Dusty air passes from a fixed plate into a robot vacuum's removable bin, and the joint between them must not leak at 4 kPa of suction. Both openings are 40 × 16 mm with 1 mm corners; take their common centre as datum. The plate reaches 12 mm below it, and two ribs stand in front of the plate 23.5 mm to either side. The bin is pushed straight toward the plate by hand and stops with its wall 2.05 mm away at the bottom of the joint and 2.3 mm at the top. It comes out often, and a light latch holds it in. One seal per robot, 100,000 a year.

The bin arrives face-on, so a flat ring that is simply squeezed will do, and nothing rubs it. The gap leans by about a quarter of a millimetre, which calls for something soft. I take skinned polyurethane foam, 3 mm thick. It is squeezed by about 0.95 mm at the bottom and 0.7 at the top, so it stays in contact all round.

The ring is 3.1 mm wide, which keeps it 0.4 mm clear of the ribs and on the plate below. Its area is about 370 mm²; at 8 kPa it pushes back with some 3 N, little enough for the latch. Its opening matches the ports exactly, so no edge stands in the air to collect fluff. Adhesive-backed sheet cut on a steel-rule die needs no mould, and the seal sticks to the plate, where the user doesn't handle it.

CAD program (OpenSCAD, mm):

```openscad
// Inlet seal. y is the height, and the openings' common centre lies at (0, 41); z = 0 is the plate's face, and z points to the bin.

$fn = 96;

eps = 0.01;
INLET_X = 20;
INLET_Z = [33, 49];
thickness = 3;

module rect(x0, x1, y0, y1, r) {
    translate([x0 + r, y0 + r])
        offset(r = r)
            square([x1 - x0 - 2 * r, y1 - y0 - 2 * r]);
}

module inlet(grow) {
    rect(-INLET_X - grow, INLET_X + grow, INLET_Z[0] - grow, INLET_Z[1] + grow, 1 + grow);
}

difference() {
    linear_extrude(thickness)
        inlet(3.1);
    translate([0, 0, -eps])
        linear_extrude(thickness + 2 * eps)
            inlet(0);
}
```
